The cooled cargo box on a delivery robot needs its outer housing. Datum: body centre at the box's underside; x left, y rear, z up, mm.

- Deck at z = −2; M5 from below at (±120, −45), (±120, 125).
- Lid behind y = −105, underside z = 212; 5 mm hinge shafts along x at y = −94, z = 250, gripped from x = ±114 to ±134; opens 110 degrees.
- Cooler: M4 from below at (±35, −125); two 120 mm fans at x = ±82, z = 118 need air. Thermostat 32 x 97 in front, z = 139.
- Liner rim rests at z = 203, screws at (±156, −30), (±156, 130).
- Latch: M4 at (−12, 164), (66, 164), z = 176.
- Cables at (±95, −81). Satellite antenna under the roof, y = −135.
- Cargo 100 N. Rain. Footprint within 400 square. 20 a year.

Housing, ledges, latch posts and hinge knuckles all have to agree, so they are one piece. At 20 a year that means PA12 printed from powder, then filled and painted. The antenna also needs it, as metal would block the sky.

The body is 330 x 364 x 260 mm with 3 mm walls and 20 mm rounded edges. Its front keeps a fixed roof over cooler and antenna, and behind the seam it is open from z = 211. The roof's rear edge slopes so that the open lid leans on it at 110 degrees.

Rows of slots 3.6 mm high in front and at the sides let the fans breathe and keep fingers out. Rain will come in there, so the floor has four 5 mm drains, and 2 mm feet hold it off the deck.

The deck's M5 and the latch's M4 screws go into metal inserts; the rim's small screws cut their own thread. The knuckles are reamed for a press fit. A recess under the front edge makes room for the heads of the cooler's screws. It is no grip: 9 mm high on 2 mm feet, it leaves 11 mm over the deck, too low for fingers.

The part in CadQuery (millimetres):

```python
"""Box shell."""

import math
import cadquery as cq

SIDES = (1, -1)  # left, right
CLEAR = {3: 3.4, 4: 4.5, 5: 5.5, 6: 6.6}  # clearance holes
PILOT = 2.3  # for 2.9 tapping screws
PIN_PRESS = 0.05
TOP_Z = 710
BOX_WAY = (-95, -81)
ANTENNA_WAY = (95, -81)
BOX_WAY_D = 10
BOX_Z, BOX_W, BOX_Y, BOX_H, BOX_ROUND, BOX_WALL = 712, 330, (-180, 184), 260, 20, 3
SEAM_Z, SEAM_Y, SEAM = 211, -105, 1
BOX_INSERT, LID_INSERT, INSERT_ROOM = (6, 10), (5, 8), 2  # heat-set inserts M5 and M4: hole, length
BOX_NOTCH, NOTCH_RIB, BOX_FOOT_D, BOX_MOUNT, BOX_MOUNT_Y = (66, 54, 9, -110), 4, 24, (240, 170), 40
BOX_DRAINS, DRAIN_D = [(s * x, y) for s in SIDES for x, y in ((110, -135), (60, 160))], 5
GRILLE_Z, GRILLE_PITCH, GRILLE_ROWS, GRILLE_H = 191, 8.1, 19, 3.6
GRILLE = ([(41, 49), (56, 69), (75, 99), (105, 129)], [(32, 40), (47, 60), (67, 85), (91, 119)])  # slots of alternate rows, from the middle
SIDE_GRILLE = ([(-157, -149), (-145, -137)], [(-151, -143), (-139, -125)])
DIAL, DIAL_Z = (32, 97), 139
HINGE_R, KNUCKLE_X, KNUCKLE_W, KNUCKLE_R, LID_OPEN = 10, 122, 24, 8, 110
LID_PIN = (5, 36)
HINGE_Y = SEAM_Y + SEAM + HINGE_R
HINGE_Z = BOX_H - HINGE_R
LID_Z = SEAM_Z + SEAM
GASKET_SQUEEZED = 4
TUB_WALL = 2
TUB_TOP = LID_Z - GASKET_SQUEEZED
TUB_RIM, SILL_Y, SILL_Z = 3, HINGE_Y + KNUCKLE_R + 1, SEAM_Z - 5
LEDGE_Z = TUB_TOP - TUB_WALL - TUB_RIM
TUB_SCREWS = [(s * 156, y) for s in SIDES for y in (-30, 130)]
LOCK_Y = 164
LOCK_Z = 176
LOCK_SCREWS = (-12, 66)
LOCK_POST = (14, 12)
COOLER_SCREWS = [(s * 35, -125) for s in SIDES]


def corners(x, y):
    return [(sx * x, sy * y) for sy in SIDES for sx in SIDES]


def mirrored(half):
    """An outline from its +x half."""
    return half + [(-x, y) for x, y in reversed(half)]


def block(x, y, z):
    """A block between two values on each axis."""
    return cq.Workplane(origin=(x[0], y[0], z[0])).box(x[1] - x[0], y[1] - y[0], z[1] - z[0], centered=False)


def bores(spots, d, z0, z1):
    """Upright cylinders, for holes or bosses, from z0 to z1."""
    return cq.Workplane(origin=(0, 0, z0)).pushPoints(spots).circle(d / 2).extrude(z1 - z0)


BOX_SPOTS = [(x, y + BOX_MOUNT_Y) for x, y in corners(BOX_MOUNT[0] / 2, BOX_MOUNT[1] / 2)]
LOCK_SPOTS = [(x, LOCK_Y) for x in LOCK_SCREWS]


def box_body(inset):
    body = block((inset - BOX_W / 2, BOX_W / 2 - inset), (BOX_Y[0] + inset, BOX_Y[1] - inset), (inset, BOX_H - inset))
    return body.edges().fillet(BOX_ROUND - inset)


def box_notch(inset):
    """The recess under the front edge, for the heads of the cooler's screws."""
    low, high, height, back = BOX_NOTCH
    notch = (
        cq.Workplane("XZ", origin=(0, back + inset, 0))
        .polyline(mirrored([(low + inset, -1), (high + inset / 2, height + inset)]))
        .close()
        .extrude(back + inset - BOX_Y[0] + 1)
    )
    if not inset:
        notch = notch.cut(block((-NOTCH_RIB / 2, NOTCH_RIB / 2), (BOX_Y[0] - 1, back), (-1, height)))
    return notch


wide = (-BOX_W, BOX_W)
room = (
    box_body(BOX_WALL)
    .cut(box_notch(BOX_WALL))
    .cut(block(wide, (SEAM_Y - BOX_WALL - 2, BOX_Y[1]), (SILL_Z, BOX_H)))
)

# what fits inside the box's walls, behind the sill
half = BOX_W / 2 - BOX_WALL
opening = (
    block((-half, half), (SILL_Y, BOX_Y[1] - BOX_WALL), (SILL_Z - 1, SILL_Z - 1 + BOX_H))
    .edges("|Z and >Y")
    .fillet(BOX_ROUND - BOX_WALL)
)

# the open lid leans on this face
lean = (
    cq.Workplane()
    .box(BOX_W + 2, 4 * HINGE_R, 2 * HINGE_R, centered=(True, False, True))
    .rotate((0, 0, 0), (1, 0, 0), LID_OPEN)
    .translate((0, HINGE_Y, HINGE_Z))
)

shell = (
    box_body(0)
    .cut(box_notch(0))
    .cut(room)
    .cut(block(wide, (SEAM_Y, BOX_Y[1] + 1), (SEAM_Z, BOX_H + 1)))
    .cut(opening)
    .cut(lean)
)

for s in SIDES:
    x = (s * KNUCKLE_X - KNUCKLE_W / 2, s * KNUCKLE_X + KNUCKLE_W / 2)
    hinge = cq.Workplane("YZ", origin=(x[0], HINGE_Y, HINGE_Z))
    shell = (
        shell.union(block(x, (SEAM_Y - 1, HINGE_Y), (HINGE_Z - KNUCKLE_R, HINGE_Z + KNUCKLE_R / 2)))
        .union(hinge.circle(KNUCKLE_R).extrude(KNUCKLE_W))
        .cut(cq.Workplane(hinge.plane).circle((LID_PIN[0] - PIN_PRESS) / 2).extrude(KNUCKLE_W))
    )

for x, y in TUB_SCREWS:
    middle = x + math.copysign(1, x)
    shell = shell.union(block((middle - 6, middle + 6), (y - 5, y + 5), (LEDGE_Z - 12, LEDGE_Z)))
shell = shell.cut(bores(TUB_SCREWS, PILOT, LEDGE_Z - 12, LEDGE_Z))

for x in LOCK_SCREWS:
    shell = shell.union(
        block(
            (x - LOCK_POST[0] / 2, x + LOCK_POST[0] / 2),
            (LOCK_Y - LOCK_POST[0] / 2, BOX_Y[1] - 1),
            (LOCK_Z - LOCK_POST[1], LOCK_Z),
        )
    )
shell = shell.cut(bores(LOCK_SPOTS, LID_INSERT[0], LOCK_Z - LID_INSERT[1] - INSERT_ROOM, LOCK_Z))

foot, hole = TOP_Z - BOX_Z, BOX_INSERT[1] + INSERT_ROOM
shell = (
    shell.union(bores(BOX_SPOTS, BOX_FOOT_D, foot, 0))
    .union(bores(BOX_SPOTS, 14, 0, foot + hole + BOX_WALL))
    .cut(bores(BOX_SPOTS, BOX_INSERT[0], foot, foot + hole))
    .cut(bores(COOLER_SCREWS, CLEAR[4], 0, BOX_NOTCH[2] + BOX_WALL))
    .cut(bores([BOX_WAY, ANTENNA_WAY], BOX_WAY_D, 0, BOX_WALL))
    .cut(bores(BOX_DRAINS, DRAIN_D, 0, BOX_WALL))
)

grille = cq.Workplane("XZ", origin=(0, BOX_Y[0], 0))
side_grille = cq.Workplane("YZ", origin=(-BOX_W, 0, 0))
for row in range(GRILLE_ROWS):
    z = GRILLE_Z - row * GRILLE_PITCH
    for a, b in GRILLE[row % 2]:
        grille = grille.pushPoints([(s * (a + b) / 2, z) for s in SIDES]).slot2D(b - a, GRILLE_H)
    for a, b in SIDE_GRILLE[row % 2]:
        side_grille = side_grille.pushPoints([((a + b) / 2, z)]).slot2D(b - a, GRILLE_H)

dial = (
    cq.Workplane("XZ", origin=(0, BOX_Y[0], DIAL_Z))
    .rect(DIAL[0] + 0.6, DIAL[1] + 0.6)
    .extrude(-BOX_WALL)
    .edges("|Y")
    .fillet(2)
)

shell = shell.cut(grille.extrude(-BOX_WALL)).cut(dial).cut(side_grille.extrude(2 * BOX_W))

result = shell
```
